Four of these keep the roof of a palm-sized quadcopter 19 mm above its floor. The roof is 1.5 mm thick and the floor 2.5 mm, both with 2.2 mm holes for M2 screws 6 mm long, put in from outside. In a crash the battery on the roof can push sideways with 29 N over the four posts. At the front, a camera plate's edge comes within 1.9 mm of the post's axis. Dealers take the roof off for repairs, so the threads have to last. I'd like one part for all four places and either way up. Outdoor use, as light as is sensible; 4,000 a year.

Each post sees 29 / 4 = 7.3 N sideways. Taken as a plain cantilever 19 mm long, a 3.5 mm rod with an M2 thread inside has a section modulus of 3.8 mm³, so the stress is 37 MPa. 6061-T6 yields near 276 MPa, and its threads outlast plastic ones when the roof comes off often.

The 3.5 mm diameter leaves 0.75 mm of wall round the thread and 0.15 mm to the camera plate. It is a bar size, so the outside needs no turning: the bar is sawn, then each end is faced, drilled and tapped, and the post is anodised.

Both ends are alike. The thread is 5.5 mm deep in a 7 mm hole. The roof screw enters 4.5 mm and the floor screw 3.5 mm, so neither bottoms. A 0.2 mm chamfer breaks the edges.

The model, in build123d:

```python
"""Post. Tapped M2 from both ends."""

from build123d import *

SCREW_D = 2
SCREW_PITCH = 0.4
POST_H = 19
LEAD_IN = 0.2
POST_D, POST_THREAD, POST_DRILLED = 3.5, 5.5, 7  # thread depths
MIN_Z = (Align.CENTER, Align.CENTER, Align.MIN)


def turned(profile):
    """A solid of revolution about z from (radius, z) points."""
    with BuildPart() as solid:
        with BuildSketch(Plane.XZ):
            Polygon(*profile, align=None)
        revolve(axis=Axis.Z)
    return solid.part


tap_r = (SCREW_D - SCREW_PITCH) / 2
hole = turned([(0, 0), (SCREW_D / 2, 0), (SCREW_D / 2, POST_THREAD), (tap_r, POST_THREAD), (tap_r, POST_DRILLED), (0, POST_DRILLED + 0.3)])
with BuildPart() as post:
    Cylinder(POST_D / 2, POST_H, align=MIN_Z)
    chamfer(post.edges().filter_by(GeomType.CIRCLE), LEAD_IN)
    with Locations(Location((0, 0, 0)), Location((0, 0, POST_H), (180, 0, 0))):
        add(hole, mode=Mode.SUBTRACT)

result = post.part
```
